Two of these sliding latches hold a battery pack in a robot's back; a user pinches them together to draw the pack out. Measure y from the pack's middle and x outward from its case. The latch slides in a channel 23 mm high and 11 deep, between stops at y = 11 and 48, behind a finger window 26 x 20 mm centred on y = 29.5. A slot 13 mm high and 5.5 deep leads out at the pack's side, y = 59. The bay's wall begins at y = 59.5, is 4 mm thick and has a window 14 mm high, whose outer edge lies at x = 5.3. A 6 mm coil spring of 0.45 N/mm, 50 mm free, lies between the two latches at x = 5.5 and ends at y = 19 and -19. In a fall the wall holds the latch against 225 N. At two a pack, that makes 400 a year.

The latch needs a body to grip, a tongue to hold and a seat for the spring. Sintered PA12 makes all three in one piece and slides well on nylon.

The body is 32 mm long, which leaves 5 mm of travel between the stops, and 22 x 10 mm in section for 0.5 mm of play on each side. A pocket of 19 x 17 mm takes the fingertip and leaves a 2 mm floor.

The tongue is 12 mm high and 3.5 thick. Its tip rests at y = 63, so it is 3.5 mm deep in the wall; pinched, it stands at 58 and clears the wall by 1.5 mm. In a fall it shears at 225 / (12 x 3.5) = 5.4 MPa. Bending asks more: the load's middle lies 2.25 mm out from the pack's side, which gives 225 x 2.25 / (12 x 3.5² / 6) = 21 MPa, where PA12 bears some 45. The holding face is flat; the leading corner is cut back 3.5 x 4 mm, to ride past the wall's edge.

A tongue 4.5 mm thick can fail to drop in. The wall pushes the latch outward through its 0.5 mm of play as the pack goes home, so that tongue's holding face stands at x = 5.5, 0.2 mm past the window's edge, and the pack looks shut but isn't held. The holding face therefore lies 1 mm further in, at x = 4. Half of that isn't enough: the slot doesn't stop a thinner tongue, so the latch also tilts in its channel, by 1 mm over its 32 mm, and the tip, 15 mm beyond the body, moves out by 0.5 + 15 / 32 = 0.97 mm. The holding face then stands at x = 4.97, and the tongue drops in with 0.3 mm to spare. In return the pack has more play: pulled outward, it moves 5.3 - 3.5 = 1.8 mm before the tongue, pressed against the case, holds it. The tongue's tip runs out to an edge.

The spring sits in a hole 3 mm deep. Fully pinched it pushes with 0.45 x 22 = 10 N.

CAD program (FreeCAD, mm):

```python
"""Battery latch. y is the brief's; the case's face lies at x = -72 here, and outward is -x. z = 0 is the latch's middle height."""

import FreeCAD as App
import Part
from FreeCAD import Vector

BATTERY_W = 118
BATTERY_X = (-72, 67.5)
LID = 13
LATCH_Y, LATCH_L, LATCH_H, LATCH_TRAVEL = 16, 32, 22, 5
TONGUE_X, TONGUE_H, SLIDE = -76, 12, 0.5  # the tongue's holding face and height; play on each side of what slides
LATCH_SPRING_X, LATCH_SPRING = -77.5, (6, 38, 4.8)


def block(x, y, z):
    """A box between two values on each axis."""
    return Part.makeBox(x[1] - x[0], y[1] - y[0], z[1] - z[0], Vector(x[0], y[0], z[0]))


rear, tip = BATTERY_X[0] - SLIDE, BATTERY_W / 2 + LATCH_TRAVEL - 1
latch = block((rear - LID + 2 + 2 * SLIDE, rear), (LATCH_Y, LATCH_Y + LATCH_L), (-LATCH_H / 2, LATCH_H / 2))

corners = [(TONGUE_X, LATCH_Y + 1), (rear, LATCH_Y + 1), (rear, tip - 4), (TONGUE_X, tip)]  # 1.3 short of the window's edge, for the latch's play and tilt
points = [Vector(x, y, -TONGUE_H / 2) for x, y in corners]
tongue = Part.Face(Part.makePolygon(points + points[:1])).extrude(Vector(0, 0, TONGUE_H))
latch = latch.fuse(tongue).removeSplitter()

middle, width, height = LATCH_Y + LATCH_L / 2, 19, LATCH_H - 5
pocket = block((rear - 2 - LID, rear - 2), (middle - width / 2, middle + width / 2), (-height / 2, height / 2))
pocket = pocket.makeFillet(4, [e for e in pocket.Edges if abs(e.Length - LID) < 1e-6])
latch = latch.cut(pocket)

spring_hole = Part.makeCylinder((LATCH_SPRING[0] + 0.6) / 2, 3, Vector(LATCH_SPRING_X, LATCH_Y, 0), Vector(0, 1, 0))
latch = latch.cut(spring_hole).removeSplitter()

result = latch
Part.show(result)
```
